Our undercounter laboratory freezer has its door hung on the right, but the cabinet is drilled for either hand. Design the cover for the spare upper hinge holes.

Measure from the cabinet's top left front corner. Three 5.5 mm screw holes lie 14.5 and 48.5 mm in, 10 mm down, and 32.5 mm in, 33 mm down. Two holes are free for holding the cover, 32.5 and 55.5 mm in and 22 mm down. They are 7.5 mm wide in the 0.6 mm skin and 6 mm in the 5 mm steel plate right behind it; beyond the plate 4.4 mm is free.

To the right, the head panel starts 64.5 mm in. It reaches from the cabinet's top edge 49 mm down and stands 14 mm proud; the cover should continue its line. The shut door's back is 16 mm in front of the cabinet.

The cover bears no load, is wiped with detergent and 70% ethanol, and must come off again undamaged. We need 2,000 a year.

A shallow box of 64 × 49 × 14 mm hides all the holes and carries on the head panel's line, with 0.5 mm between them and 2 mm left to the door. It is injection moulded in ABS with 2 mm walls and 0.6° of draft.

Two split pegs hold it, so no screw shows. They grip the plate's 6 mm holes, because the holes in the skin are too wide. Their necks are 5.8 mm long for 5.6 mm of steel, and the tips end 8.3 mm deep, within the 10 mm available.

Each prong is 1.3 mm thick and its barb catches 0.5 mm. If the prong alone bent, strain would be 1.5 × 1.3 × 0.5 / 6.2² = 2.5%. Each prong therefore stands on its own 12 mm post inside the box, which bends too and lowers that. The barbs slope on their holding side, so the cover can be prised off. They are undercuts, which cost slides in the mould.

The model, in build123d:

```python
"""Hinge cover. Hides the spare upper hinge holes.

Seen from the front, x runs right from the cabinet's middle, y back from its front face and z up from the floor.
The cabinet's top left front corner is at (-298.5, 0, 819). PLATE_PEGS lists the right-hand holes; the cover uses their mirror images.
"""

from build123d import *

HALF = 298.5
HEIGHT = 819
SKIN = 0.6
DRAFT = 0.6
WALL = 2.5
SNAP_D = 6
PLATE_T = 5
PLATE_PEGS = [(243, 797), (266, 797)]
HEAD_Y = -14
HEAD_Z = 770
HEAD_HALF = 234
X, Y, Z = Vector(1, 0, 0), Vector(0, 1, 0), Vector(0, 0, 1)
CUT, KEEP = Mode.SUBTRACT, Mode.INTERSECT
SIDES = (-1, 1)


def span(half, middle=0):
    return middle - half, middle + half


def facing(at, way):
    """A place whose z axis points the given way."""
    return Plane(at, x_dir=Y if abs(way.X) > 0.5 else X, z_dir=way).location


def block(x, y, z, along="z", r=0, taper=0, mode=Mode.ADD):
    """A rectangle, extruded from the first limit of one axis to the second."""
    k = "xyz".index(along)
    (start, end), u, v = ((x, y, z) * 2)[k:k + 3]
    n, a, b = ((X, Y, Z) * 2)[k:k + 3]
    plane = Plane(n * start + a * sum(u) / 2 + b * sum(v) / 2, x_dir=a, z_dir=n * (end - start))
    with BuildPart() as pad:
        with BuildSketch(plane):
            size = abs(u[1] - u[0]), abs(v[1] - v[0])
            RectangleRounded(*size, r) if r else Rectangle(*size)
        extrude(amount=abs(end - start))
        if taper:
            draft(pad.faces().filter_by(plane, reverse=True), plane, taper)
    add(pad.part, mode=mode)


def turned(*profile):
    """Revolves (radius, z) points about the z axis."""
    with BuildSketch(Plane.XZ) as section:
        Polygon(*profile, align=None)
    revolve(section.sketch.faces(), Axis.Z)


def snap_pegs(places, way, grip):
    """Two prongs in a round hole; their barbs catch behind it, and slope so that they can be prised out."""
    r, neck = SNAP_D / 2, grip + 0.2
    with BuildPart() as peg:
        turned((0, 0), (r - 0.1, 0), (r - 0.1, neck), (r + 0.5, neck + 0.4), (r + 0.5, neck + 0.9), (r - 0.3, neck + 2.5), (0, neck + 2.5))
        block(span(SNAP_D), span(1.5), (0, neck + 3), mode=KEEP)
        block(span(1.6), span(SNAP_D), (0, neck + 3), mode=CUT)
    add([facing(at, way) * peg.part for at in places])


with BuildPart() as cover:
    block((-HALF, -HEAD_HALF - 0.5), (0, HEAD_Y), (HEAD_Z, HEIGHT), "y", 1, DRAFT)
    block((2 - HALF, -HEAD_HALF - WALL), (0, HEAD_Y + 2), (HEAD_Z + 2, HEIGHT - 2), "y", 1, DRAFT, CUT)
    for x, z in PLATE_PEGS:
        for s in SIDES:
            block(span(1.2, s * 2.6 - x), (HEAD_Y + 2, 0), span(1.8, z), "y", 0, DRAFT)
    snap_pegs([(-x, 0, z) for x, z in PLATE_PEGS], Y, SKIN + PLATE_T)

result = cover.part
```
